This part holds the spring, pivot and stops of an engine belt tensioner on a flat bracket, by two M8 bolts 38 mm either side of the pivot, at 100 °C in salt spray; 50,000 are needed a year. Heights count from the bracket, angles from the bolts' line: a grooved 16.2 mm shaft stands on the axis, and a bushing flange runs at 23.5 mm; a coil of 16.7 to 22.3 mm radius starts at 6 mm and puts 25 Nm through a leg reaching 31 mm radius at −171°; a pad rubs at 26.5 mm radius, 43 to 60.5 mm up, from −124° to −11°; the upper leg swings from 2° to 58°, above 50 mm, with the arm's abutment up to 18° ahead of it, and stands at 90° until the arm winds it. The arm's skirt, of 29.5 mm inner radius, starts at 45 mm, with a wear pointer that sweeps from −63° to −8° and an 81° slot (to 35.2 mm radius, 52.5 mm high, from −236° to −155° at full load) that must stop after 55° and take 80 Nm; a 4 mm locking pin passes at 35 mm radius, −78.5°.

One piece has to be cup, brake drum, bearing post and stop, so I die-cast it in aluminium A380 round the shaft, whose grooves lock it in. The foot, the friction bore, the threads and the pin hole are then machined.

The cup is 61 mm across. A thin lip continues the bore up to 61 mm, inside the arm's skirt, with about 0.5 mm of gap against dirt. From −11° to 110° the lip drops to 49 mm, so the spring's upper leg can swing, and the arm can go on while the spring is slack; the pad's rubbing face ends just where this gap begins.

The lower leg stands in a pocket cored from the foot, so the die needs no slide for it. Ribs of rising height seat the first coil. The stop lug spans 26°, which leaves 55° of the 81° slot. The ears are 23 mm deep for 15 mm of thread, with small pockets to keep their walls even. Two shallow fields on the rim serve the pointer.

CAD program (FreeCAD, mm):

```python
"""Base."""

from math import acos, asin, copysign, cos, degrees, hypot, radians, sin, sqrt, tan
import FreeCAD as App
import Part
from FreeCAD import Vector

BASE_TURN = -35
DRAFT = 1
CORE_DRAFT = 1.5
STOCK = 0.5
CUP_R, RIM_Z, FOOT_T, FLANK_ANGLE = 30.5, 44, 4.5, 44
EAR_X, EAR_R, EAR_Z, EAR_BLEND = 38, 9.5, 23, 5
MOUNT_D, MOUNT_DEPTH, MOUNT_DRILL, MOUNT_DRILL_DEPTH, MOUNT_SINK = 8, 15, 6.8, 18.5, 9.4  # M8 x 1.25, blind end
EAR_POCKET_D, EAR_POCKETS, EAR_POCKET_Z = 4.6, [(32.2, 5.3), (32.2, -5.3), (-32.2, 5.3)], 5  # keep the ears' walls even
COLLAR_R, COLLAR_Z, STEP_Z = 34.5, 34, 36
STEP_ANGLES, STEP_SLANT = (-154, -51), 5  # the parting rises here; draft makes its line a small step
WINDOW_R, WINDOW_ANGLES, WINDOW_CORNER = (24.5, 33), (-171, -142), (30.5, -155)
HOOD_R, HOOD_ANGLES, POCKET_Z = 36, (-183, -140), 30  # houses the spring's lower leg and carries the stop lug
GROOVE_R, GROOVE_W = 29.5, 9  # lets that leg down into its pocket
BORE_R, BORE_Z, FLOOR_T, CUP_DRAFT = 26.5, 42, 6, 1.25  # friction wall
LIP_R, LIP_Z, SILL_Z, LIP_GAP = 28.9, 61, 49, (-11, 110)  # labyrinth lip; it drops to a sill where the upper leg swings
POST_R, POST_Z, POST_DRAFT, POST_BLEND = 13, 23.5, 3, 2.5
STOP_R, STOP_ANGLES, STOP_Z = 34.4, (-181, -155), 51  # stop lug
SEAT_W = 3
BASE_SEATS = (66, 156, 246)
PIN_HOLE = 4.2
PIN_R = 35
PIN_ANGLE = -113.5
LUG_R = 4.5
LUG_BLEND = 2.5
LUG_SPAN = 20
FIELDS = [(-81, -76.5), (-74.5, -46)]
FIELD_H = 2
MARK_DEPTH = 0.5
THRUST_Z = 62
SHAFT_D, JOURNAL_D, TENON_D, STAKE_D, STAKE_H = 16.2, 15.96, 11, 13.5, 1.2
ANCHOR_D = 14.6
ANCHORS = [(3, 5), (7, 9)]
BUSH_FLANGE_T = 1
PLATE_T = 3
PLATE_Z = THRUST_Z + BUSH_FLANGE_T
WIRE, WIRE_H = 5.6, 5.2  # across and along the axis; the coils stay apart though coiling thickens their inner edge
COIL_R = 19.5
PITCH = 6
LEG_BEND_R = 9
LEG_LEAD = degrees(asin((LEG_BEND_R + WIRE / 2) / (COIL_R + LEG_BEND_R)))  # from the face that a leg lies on to the coil
COIL_START = WINDOW_ANGLES[0] + LEG_LEAD + 0.7  # on the base, allowing for the wall's draft


def polar(r, angle):
    return r * cos(radians(angle)), r * sin(radians(angle))


def turn(body, angle):
    return body.rotated(Vector(0, 0, 0), Vector(0, 0, 1), angle)


def closed_wire(start, *steps):
    """A closed wire in XY; each step lists the end of a line, or the middle and end of an arc."""
    edges = []
    at = Vector(*start)
    for step in (*steps, [start]):
        points = [at, *(Vector(*point) for point in step)]
        curve = Part.Arc(*points) if len(points) == 3 else Part.LineSegment(*points)
        edges.append(curve.toShape())
        at = points[-1]
    return Part.Wire(edges)


def arc_middle(start, end, r):
    """The middle of an arc of radius r, which bulges to the left of its way, or to the right if r < 0."""
    dx, dy = end[0] - start[0], end[1] - start[1]
    chord = hypot(dx, dy)
    sag = copysign(abs(r) - sqrt(r ** 2 - (chord / 2) ** 2), r)
    return (start[0] + end[0]) / 2 - dy * sag / chord, (start[1] + end[1]) / 2 + dx * sag / chord


def disc(r, z0, z1, angle=DRAFT, x=0, y=0):
    """A disc of radius r at z0; its side leans in by the angle on the way to z1."""
    height = abs(z1 - z0)
    return Part.makeCone(r, r - height * tan(radians(angle)), height, Vector(x, y, z0), Vector(0, 0, z1 - z0))


def wedge(start, end, z0, z1, angle=DRAFT):
    """All that lies between two directions at z0; both flanks lean in by the angle on the way to z1."""
    middle = (start + end) / 2
    shift = abs(z1 - z0) * tan(radians(angle)) / sin(radians((end - start) / 2))
    rim = [Vector(*polar(3 * CUP_R, a), z0) for a in (start, middle, end)]
    apex = Vector(0, 0, z0)
    outline = Part.makePolygon([apex, *rim, apex])
    return Part.Face(outline).extrude(Vector(*polar(shift, middle), z1 - z0))


def sector(r, start, end, z0, z1):
    return disc(r, z0, z1).common(wedge(start, end, z0, z1)).removeSplitter()


def drafted(outline, z0, z1, angle=DRAFT):
    """The outline, a function of its inward offset, from z0 to z1; its sides lean in by the angle on the way."""
    lean = abs(z1 - z0) * tan(radians(angle))
    ends = [outline(0).translated(Vector(0, 0, z0)), outline(lean).translated(Vector(0, 0, z1))]
    return Part.makeLoft(ends, True, True)


def bar(r0, r1, width, z0, z1, draft, angle=0, offset=0):
    def outline(lean):
        x0, x1 = r0 + lean, r1 - lean
        y0, y1 = offset - width / 2 + lean, offset + width / 2 - lean
        return closed_wire((x0, y0), [(x1, y0)], [(x1, y1)], [(x0, y1)])

    return turn(drafted(outline, z0, z1, draft), angle)


def turned(points):
    """The profile (r, z) revolved about Z."""
    profile = Part.makePolygon([Vector(r, 0, z) for r, z in [*points, points[0]]])
    return Part.Face(profile).revolve(Vector(0, 0, 0), Vector(0, 0, 1), 360)


def arm_outline(r, x, half_width, blend, lean):
    """A round-ended arm along X, blended into a disc of radius r; its back end lies within the disc."""
    bx, by = sqrt((r + blend) ** 2 - (half_width + blend) ** 2), half_width + blend
    angle = degrees(asin(by / (r + blend)))
    r, w, blend = r - lean, half_width - lean, blend + lean
    dx, dy = polar(blend, angle / 2 - 135)
    mx, my = bx + dx, by + dy
    side = 60
    sx, sy = polar(r, side)
    return closed_wire(
        (-5, -sy),
        [(sx, -sy)],
        [polar(r, -(angle + side) / 2), polar(r, -angle)],
        [(mx, -my), (bx, -w)],
        [(x, -w)],
        [(x + w, 0), (x, w)],
        [(bx, w)],
        [(mx, my), polar(r, angle)],
        [polar(r, (angle + side) / 2), (sx, sy)],
        [(-5, sy)],
    )


def flank_outline(lean):
    """Both ears of the foot, with the flanks that run from them into the cup."""
    x, y = polar(CUP_R, FLANK_ANGLE)
    span = hypot(x - EAR_X, y)
    angle = degrees(acos((x - EAR_X) / span) - acos(EAR_R / span))
    r = EAR_R - lean
    tx, ty = polar(r, angle)
    cx, cy = polar(EAR_X * cos(radians(angle)) + r, angle)
    return closed_wire(
        (cx, -cy),
        [(EAR_X + tx, -ty)],
        [(EAR_X + r, 0), (EAR_X + tx, ty)],
        [(cx, cy)],
        [(-cx, cy)],
        [(-EAR_X - tx, ty)],
        [(-EAR_X - r, 0), (-EAR_X - tx, -ty)],
        [(-cx, -cy)],
    )


def foot(z0, z1, angle=DRAFT):
    return disc(CUP_R, z0, z1, angle).fuse(drafted(flank_outline, z0, z1, angle)).removeSplitter()


def collar(z1, pin_angle):
    """The collar with the pin lug, from the parting at STEP_Z to z1."""
    lug = drafted(lambda lean: arm_outline(CUP_R - 1, PIN_R, LUG_R, LUG_BLEND, lean), STEP_Z, z1)
    ring = disc(COLLAR_R, STEP_Z, z1).common(wedge(pin_angle - 120, pin_angle, STEP_Z, z1, 0))
    body = turn(lug, pin_angle).fuse(ring).removeSplitter()
    return body.common(wedge(STEP_ANGLES[0] + 5, pin_angle + LUG_SPAN, STEP_Z, z1)).removeSplitter()


def window_core():
    (r0, r1), (a0, a1), (corner_r, corner) = WINDOW_R, WINDOW_ANGLES, WINDOW_CORNER
    start, end = polar(r1 - 0.5, a0), polar(r1, corner)
    outline = closed_wire(
        polar(r0 / 2, a0),
        [start],
        [arc_middle(start, end, -r1 / 2), end],
        [polar(corner_r, a1)],
        [polar(r0 / 2, a1)],
    )
    # Round the outer corners on a straight block and take its top face
    block = Part.Face(outline).extrude(Vector(0, 0, -10))
    corners = [e for e in block.Edges if e.BoundBox.ZLength > 9 and hypot(e.CenterOfMass.x, e.CenterOfMass.y) > r0]
    face = max(block.makeFillet(1.2, corners).Faces, key=lambda f: f.CenterOfMass.z)

    def inset(lean):
        return face.makeOffset2D(-lean).Wires[0] if lean else face.OuterWire

    return drafted(inset, -STOCK, POCKET_Z, CORE_DRAFT).cut(disc(r0, -STOCK, POCKET_Z, -CORE_DRAFT))


def cup_room():
    """The cup's inside as cast."""
    room = disc(BORE_R - 0.25, LIP_Z, FLOOR_T, CUP_DRAFT)
    floor = min(room.Faces, key=lambda f: f.CenterOfMass.z)
    return room.makeFillet(0.5, floor.Edges)


def base_step():
    step = wedge(*STEP_ANGLES, FOOT_T, STEP_Z, STEP_SLANT)
    edge = max(step.Edges, key=lambda e: (round(e.CenterOfMass.z, 3), e.CenterOfMass.x))
    return step.makeFillet(2.5, [edge])


def base_casting():
    """The base as cast, with its foot faced; the shaft stands in its post."""
    pin_angle = PIN_ANGLE - BASE_TURN

    # Foot, ears and cup
    ear = drafted(lambda lean: arm_outline(CUP_R, EAR_X, EAR_R - 0.1, EAR_BLEND, lean), FOOT_T, EAR_Z)
    p = foot(FOOT_T, 0).fuse(disc(CUP_R, FOOT_T, RIM_Z))
    p = p.fuse(ear).fuse(turn(ear, 180))
    p = p.fuse(foot(FOOT_T, STEP_Z, -DRAFT).common(base_step())).removeSplitter()

    # Collar with the pin lug, and the cove under it
    start, end = (CUP_R, COLLAR_Z - 3.5), (COLLAR_R - 1.5, COLLAR_Z + 0.2)
    profile = closed_wire(start, [arc_middle(start, end, 4), end], [(CUP_R, COLLAR_Z + 0.2)])
    profile = profile.rotated(Vector(0, 0, 0), Vector(1, 0, 0), 90)
    cove = Part.Face(profile).revolve(Vector(0, 0, 0), Vector(0, 0, 1), pin_angle + 9 - HOOD_ANGLES[1])
    skirt = collar(COLLAR_Z, pin_angle)
    skirt = skirt.makeFillet(1.2, min(skirt.Faces, key=lambda f: f.CenterOfMass.z).Edges)
    p = p.fuse(skirt).fuse(collar(RIM_Z, pin_angle)).fuse(turn(cove, HOOD_ANGLES[1] - 6)).removeSplitter()

    # Hood, stop lug and lip
    p = p.fuse(foot(FOOT_T, RIM_Z).common(sector(HOOD_R, *HOOD_ANGLES, FOOT_T, RIM_Z)))
    p = p.fuse(sector(STOP_R, *STOP_ANGLES, RIM_Z, STOP_Z))
    p = p.fuse(disc(LIP_R, RIM_Z, LIP_Z)).removeSplitter()
    p = p.cut(wedge(*LIP_GAP, SILL_Z, LIP_Z + 1, -3))

    # Spring room, window, leg groove and wear fields
    p = p.cut(cup_room())
    p = p.cut(window_core())
    p = p.cut(bar(COIL_R, GROOVE_R, GROOVE_W, POCKET_Z - 4, LIP_Z + 1, -DRAFT, COIL_START - LEG_LEAD, GROOVE_W / 2))
    field_r = CUP_R - (RIM_Z - FOOT_T) * tan(radians(DRAFT)) - MARK_DEPTH
    for start, end in FIELDS:
        field = wedge(start - BASE_TURN, end - BASE_TURN, RIM_Z, RIM_Z - FIELD_H, 3)
        p = p.cut(field.cut(disc(field_r, RIM_Z, RIM_Z - FIELD_H, -3)))

    # Post for the shaft, and ribs that seat the first coil; the first rib also takes its side thrust
    foot_r = POST_R + (POST_Z - FLOOR_T) * tan(radians(POST_DRAFT))
    post = turned([(0, FLOOR_T - 1), (foot_r + 3, FLOOR_T - 1), (foot_r + 3, FLOOR_T), (foot_r, FLOOR_T), (POST_R, POST_Z), (0, POST_Z)])
    root = [e for e in post.Edges if isinstance(e.Curve, Part.Circle) and abs(e.Curve.Radius - foot_r) < 0.01]
    p = p.fuse(post.makeFillet(POST_BLEND, root)).removeSplitter()
    for along in BASE_SEATS:
        p = p.fuse(bar(COIL_R - 1.5, BORE_R, SEAT_W, FLOOR_T + PITCH * (along - 5) / 360, FLOOR_T, -3, COIL_START + along))
    p = p.fuse(bar(COIL_R + WIRE / 2 + 0.15, BORE_R, 2 * SEAT_W, FLOOR_T + WIRE_H + 1, FLOOR_T, -DRAFT, COIL_START + BASE_SEATS[0]))

    # Cored holes
    for x, y in EAR_POCKETS:
        p = p.cut(disc(EAR_POCKET_D / 2, EAR_Z, EAR_POCKET_Z, 2, x, y))
    return p.removeSplitter()


def make_pivot_shaft():
    # Straight knurls key it in the base and the plate on its tenon; they are drawn plain
    body, journal, tenon, top = SHAFT_D / 2, JOURNAL_D / 2, TENON_D / 2, PLATE_Z + PLATE_T
    grooves = [at for z0, z1 in ANCHORS for at in ((body, z0), (ANCHOR_D / 2, z0), (ANCHOR_D / 2, z1), (body, z1))]
    return turned([(0, 0), (body, 0), *grooves, (body, POST_Z - 1), (journal, POST_Z - 1), (journal, PLATE_Z - 0.5), (journal - 0.5, PLATE_Z),
                   (tenon, PLATE_Z), (tenon, top), (STAKE_D / 2, top), (STAKE_D / 2 - 0.6, top + STAKE_H), (0, top + STAKE_H)])


mounts = [(EAR_X, 0), (-EAR_X, 0)]

result = base_casting().cut(make_pivot_shaft())
result = result.cut(Part.makeCylinder(BORE_R, LIP_Z, Vector(0, 0, BORE_Z)))
pin = Vector(*polar(PIN_R, PIN_ANGLE - BASE_TURN), COLLAR_Z - 1)
result = result.cut(Part.makeCylinder(PIN_HOLE / 2, RIM_Z - COLLAR_Z + 1, pin))
for x, y in mounts:
    at = Vector(x, y, 0)
    result = result.cut(Part.makeCylinder(MOUNT_D / 2, MOUNT_DEPTH, at))
    result = result.cut(Part.makeCone(MOUNT_SINK / 2, 0, MOUNT_SINK / 2, at))
    result = result.cut(Part.makeCylinder(MOUNT_DRILL / 2, MOUNT_DRILL_DEPTH, at))
result = result.removeSplitter()
Part.show(result)
```
